Three battery packs stand side by side in the tub of a robotic mower. Two identical holders keep them down when it hits a wall or is turned over.

- Packs: together 66 mm wide and 70 high, 1.05 kg. They stand in a shallow pocket that holds them sideways.
- Screw bosses: one on each side, 90 mm apart, for 3.9 mm screws. Their tops are 15 mm above the packs' underside.
- A foam pad, 6 mm thick and 20 wide, lies on the packs and should be squeezed to about 4.
- The lid leaves 63 mm above the bosses' tops.
- Allow for 10 g upward, so about 52 N on each holder.
- A dealer must be able to take it off with a screwdriver.
- 8,000 a year.

A strip bent to a hat does the job: two feet on the bosses, two legs, and a crown over the packs. The crown's underside is 59 mm above the bosses. The packs reach 55, so the pad is squeezed to 4 mm and keeps them from rattling whatever their exact height. The top ends at 60.5, clear of the lid.

The legs stand 71 mm apart inside, which leaves 2.5 mm to the packs on each side, so no edge rubs their sleeves.

The strip is 20 mm wide, like the pad, and 1.5 thick. With 52 N spread over the 71 mm crown, the bending stress is 52 × 71 / 8 / 7.5 = 62 MPa. Aluminium 5052-H32 yields at about three times that, and it bends round its own thickness without cracking.

It is laser-cut flat with its two 4.5 mm holes, then bent four times on a brake.

The model, in CadQuery:

```python
"""Battery strap."""

import cadquery as cq

PACK = (22, 130, 70)
PACK_Z = 115
STRAP_W = 20
STRAP_T = 1.5
STRAP_FOOT_Z = 130
STRAP_REACH = 45
PACK_PAD_GAP = 4

STRAP_HALF, STRAP_H, STRAP_END = 1.5 * PACK[0] + 2.5, PACK_Z + PACK[2] + PACK_PAD_GAP - STRAP_FOOT_Z, STRAP_REACH + 7

t, r = STRAP_T, STRAP_T
half = (
    cq.Workplane("XZ")
    .moveTo(0, STRAP_H)
    .lineTo(STRAP_HALF - r, STRAP_H)
    .tangentArcPoint((r, -r))
    .lineTo(STRAP_HALF, r + t)
    .tangentArcPoint((r + t, -r - t))
    .lineTo(STRAP_END, 0)
    .lineTo(STRAP_END, t)
    .lineTo(STRAP_HALF + t + r, t)
    .tangentArcPoint((-r, r))
    .lineTo(STRAP_HALF + t, STRAP_H - r)
    .tangentArcPoint((-r - t, r + t))
    .lineTo(0, STRAP_H + t)
    .close()
    .extrude(STRAP_W / 2, both=True)
)
holes = (
    cq.Workplane("XY")
    .pushPoints([(-STRAP_REACH, 0), (STRAP_REACH, 0)])
    .circle(2.25)
    .extrude(2 * t, both=True)
)
strap = half.mirror("YZ", union=True).cut(holes)

result = strap
```
